Everything a micro servo does leaves through this shaft: 0.52 N m at stall, with 52 N of side pull from the horn. It must also end the travel, 95 degrees each way.

z = 0 is the gear wheel's underside; mm.

- Wheel: hexagonal hole 3.98 across flats, corners 0.2, z 0 to 3.6, put on from below.
- Ball bearing: bore 4, inner ring 5.0 outside, z 4.8 to 6.8; held in the cover. The shaft must slide in it.
- Cover: hole 4.2 above the bearing; bore 10.1 round the wheel.
- Stop posts, plastic: from radius 3.6 outward, from z 3.7 up, 35 to 55 degrees either side of +x.
- Horn: 15 V teeth of 90 degrees, 3.9 across, M2 screw; shaft tip z 10.5.
- Sensor shaft from below: 1.68 round to z 2.4, then 1.5 with a flat 0.45 from the axis, toward +x, to z 5.2.

100,000 a year.

Spline, stops, wheel seat and sensor key must all agree in angle, so they are one piece: stainless 420, metal injection moulded. The journal is then turned to 3.99 mm, the centre tapped M2 and the socket reamed.

The posts leave 250 degrees free. A travel of 190 needs a lug 60 degrees wide, opposite +x. It reaches out to 4.9 mm and spans z 3.6 to 4.7. At stall it presses 122 N on 1.3 mm² of post, or 94 MPa, which has to be tested on the plastic.

The wheel sits on a hexagon 4.0 mm across flats, 0.02 mm tight, under the flange. A shoulder 5.0 mm across meets the bearing's inner ring.

At the spline's 3.4 mm root, round the M2 thread, torsion is about 77 MPa.

The socket is 1.67 mm, for a light press. Behind it a hole with a flat sets the sensor's angle.

The model, in build123d:

```python
"""Output shaft. Stop lug and key are parts of it, so that the potentiometer is at mid-track with the lug midway between its posts; z = 0 is the wheel's underside."""

from math import cos, radians, sin, tan
from build123d import *

SMALL_R = 0.2
LEAD_IN = 0.15
SEAT_RELIEF = 0.1
FINE_W, THIRD_W, OUTPUT_W = 0.6, 1.5, 3.6  # face widths of the wheels
FIRST_Z = 15.5
WHEEL_GAP = 0.4
OUTPUT_GAP = 0.3
SECOND_Z = FIRST_Z + FINE_W + WHEEL_GAP  # the wheels' undersides
THIRD_Z = SECOND_Z + FINE_W + WHEEL_GAP
OUTPUT_Z = THIRD_Z + THIRD_W + OUTPUT_GAP
RUNNING = 0.02
LIGHT_PRESS = 0.01
OUTPUT_HUB_AF = 4.0
EDGE_BREAK = 0.1
SPLINE_TEETH, SPLINE_D, SPLINE_TOP = 15, 3.9, 29.8
SPLINE_ROOT_D, SPLINE_TIP_W, SPLINE_ANGLE = 3.4, 0.1, 90  # the angle between a tooth's flanks
SPLINE_CHAMFER, COUNTERSINK_D = 0.3, 2.8
THREAD_D = 2.0
THREAD_DEPTH = 4.0
TAP_DRILL = 1.6
SENSOR_BORE = 1.7
SENSOR_FLAT = 0.45
SENSOR_D = SENSOR_BORE - RUNNING
SOCKET_DEPTH, KEY_L = 2.4, 2.8  # the sensor shaft's keyed end finds its flat before the round part grips
SOCKET_D = SENSOR_D - LIGHT_PRESS
DRILL_POINT = 118
LUG_RING_D, LUG_R, LUG_ARC, LUG_ROOM = 5.6, 4.9, 60, 0.1
BEARING_BORE = 4
BEARING_W = 2
BEARING_Z = 24.1
INNER_RING_D = 5.0
SHAFT_L = SPLINE_TOP - OUTPUT_Z
JOURNAL_D = BEARING_BORE - 0.01  # it slides in the bearing, which is fast in the cover, so that the gears keep their end play
JOURNAL_Z = BEARING_Z - OUTPUT_Z
JOURNAL_TOP = JOURNAL_Z + BEARING_W + SEAT_RELIEF
UPWARD = (Align.CENTER, Align.CENTER, Align.MIN)


def level(z):
    return Plane.XY.offset(z)


def bore(d, x, y, mouth, end, lead_in=LEAD_IN):
    """A round hole along Z with a lead-in at its mouth."""
    with BuildPart() as hole:
        with BuildSketch(Plane.XZ):
            Polygon((0, 0), (d / 2 + lead_in, 0), (d / 2, 2 * lead_in), (d / 2, abs(end - mouth)), (0, abs(end - mouth)), align=None)
        revolve(axis=Axis.Z)
    return Plane((x, y, mouth), z_dir=(0, 0, end - mouth)) * hole.part


def polar(r, angle):
    return r * cos(radians(angle)), r * sin(radians(angle))


def spline_teeth():
    """The V serration for the horn, one tooth on +X."""
    apex_r = SPLINE_D / 2 + SPLINE_TIP_W / 2 / tan(radians(SPLINE_ANGLE / 2))
    with BuildSketch() as sketch:
        Circle(SPLINE_ROOT_D / 2)
        with PolarLocations(apex_r, SPLINE_TEETH):
            Polygon((0, 0), *(polar(apex_r / 4, 180 + side * SPLINE_ANGLE / 2) for side in (-1, 1)), align=None)
        Circle(SPLINE_D / 2, mode=Mode.INTERSECT)
    return sketch.sketch


def hexagon(af):
    with BuildSketch() as sketch:
        RegularPolygon(af / 2, 6, major_radius=False)
    return sketch.sketch


def flatted(d, flat):
    """A circle with a flat toward +X."""
    with BuildSketch() as sketch:
        Circle(d / 2)
        with Locations((flat, 0)):
            Rectangle(d, d, align=(Align.MIN, Align.CENTER), mode=Mode.SUBTRACT)
    return sketch.sketch


def sector(inner_r, outer_r, middle, arc):
    """Part of a ring, arc degrees long, about the direction middle."""
    with BuildSketch() as sketch:
        Circle(outer_r)
        Circle(inner_r, mode=Mode.SUBTRACT)
        Polygon((0, 0), *(Vector(2 * outer_r, 0).rotate(Axis.Z, middle + side * arc / 2) for side in (-1, 1)), align=None, mode=Mode.INTERSECT)
    return sketch.sketch


with BuildPart() as shaft:
    # Spline, with a lead-in for the horn
    extrude(level(JOURNAL_TOP) * spline_teeth(), amount=SHAFT_L - JOURNAL_TOP)
    with BuildSketch(Plane.XZ):
        with Locations((SPLINE_D / 2 - SPLINE_CHAMFER, SHAFT_L)):
            Polygon((0, 0), (2 * SPLINE_CHAMFER, -2 * SPLINE_CHAMFER), (2 * SPLINE_CHAMFER, 0), align=None)
    revolve(axis=Axis.Z, mode=Mode.SUBTRACT)
    # Journal, and the shoulder under the bearing's inner ring
    with BuildSketch(Plane.XZ):
        Polygon((0, OUTPUT_W), (INNER_RING_D / 2, OUTPUT_W), (INNER_RING_D / 2, JOURNAL_Z), (JOURNAL_D / 2, JOURNAL_Z),
                (JOURNAL_D / 2, JOURNAL_TOP - SMALL_R), (SPLINE_D / 2 + LIGHT_PRESS, JOURNAL_TOP), (0, JOURNAL_TOP), align=None)
    revolve(axis=Axis.Z)
    # Flange with the stop lug, and the hexagon that the wheel is pressed on from below
    with BuildSketch(level(OUTPUT_W)):
        Circle(LUG_RING_D / 2)
        add(sector(INNER_RING_D / 2, LUG_R, 180, LUG_ARC))
    extrude(amount=JOURNAL_Z - LUG_ROOM - OUTPUT_W)
    extrude(hexagon(OUTPUT_HUB_AF), amount=OUTPUT_W)
    chamfer(shaft.edges().group_by(Axis.Z)[0], LEAD_IN)
    # M2 for the horn screw
    with Locations((0, 0, SHAFT_L)):
        CounterSinkHole(THREAD_D / 2, COUNTERSINK_D / 2, THREAD_DEPTH, 90)
        Hole(TAP_DRILL / 2, SHAFT_L - SOCKET_DEPTH - KEY_L)
    # Reamed socket for the sensor shaft, and behind it the key, on which the drill's point leaves a lead-in
    add(bore(SOCKET_D, 0, 0, 0, SOCKET_DEPTH, EDGE_BREAK), mode=Mode.SUBTRACT)
    with Locations((0, 0, SOCKET_DEPTH)):
        Cone(TAP_DRILL / 2, 0, TAP_DRILL / 2 / tan(radians(DRILL_POINT / 2)), align=UPWARD, mode=Mode.SUBTRACT)
    extrude(level(SOCKET_DEPTH) * flatted(TAP_DRILL, SENSOR_FLAT), amount=KEY_L, mode=Mode.SUBTRACT)

result = shaft.part
```
